At the left end of a brazed radiator, seen from the front, this tank takes in a water and glycol mix, sends it into the tubes and gives it back to the hose; 5,000 are needed a year. Measured from the middle of the 117 mm between the radiator's rails, two hose connections stand at ±28 mm and a filling neck 49.5 mm below it, all on the front wall, with 7.9 mm spigots and collars up to 12 mm across, while a partition sits at the middle and plates close both ends with their inner faces at ±53.9 mm. Its open side slips over a header 24.9 mm wide whose rims reach 6 mm in, everything is joined in one furnace pass, and the softened tank must then hold 2.5 bar within 30 mm of depth front to back and 30 mm along the radiator.

A plain folded channel does this job, since other plates close its ends. It is clad 3003 sheet, 1.52 mm thick, 116.2 mm long, 28 mm wide and 22 mm high, made in a progressive die with its three 8 mm holes pierced while the strip is flat.

Pressure sets the gauge. The flat back spans 25 mm, so 2.5 bar bends it at 0.25 x 25² / (2 x 1.52²) = 34 MPa, plus 2 MPa of pull, against a yield of about 40 MPa after the furnace. It passes narrowly and needs a pressure test.

The holes set the height. Centred at 11 mm, they clear the header's rims by 1 mm, and the 12 mm collars still sit on flat wall beyond the 3 mm corner. The ends stop 0.4 mm short of each rail, so the tank never holds the rails off the core.

The model, in CadQuery:

```python
"""Port tank. x runs down from the middle between the rails; the front wall faces -y."""

import cadquery as cq

SHEET = 1.52
RAD_H = 120
RAD_D = 28
PORT_TANK = 22
TANK_SEAM = 0.4
PORT_D = 8
PORT_Z = 28
FILL_Z = -49.5
INNER_H = RAD_H - 2 * SHEET
TANK_L = INNER_H - 2 * TANK_SEAM


def channel(length, height, width=RAD_D, t=SHEET):
    """A folded channel of sheet along x, with its back on z = 0."""
    inside = (
        cq.Workplane("XY", origin=(0, 0, t))
        .box(length, width - 2 * t, height - t, centered=(True, True, False))
        .edges("|X and <Z")
        .fillet(t)
    )
    return (
        cq.Workplane("XY")
        .box(length, width, height, centered=(True, True, False))
        .edges("|X and <Z")
        .fillet(2 * t)
        .cut(inside)
    )


ports = (
    cq.Workplane("XZ")
    .pushPoints([(-z, PORT_TANK / 2) for z in (PORT_Z, -PORT_Z, FILL_Z)])
    .circle(PORT_D / 2)
    .extrude(RAD_D)
)
tank = channel(TANK_L, PORT_TANK).cut(ports)

result = tank
```
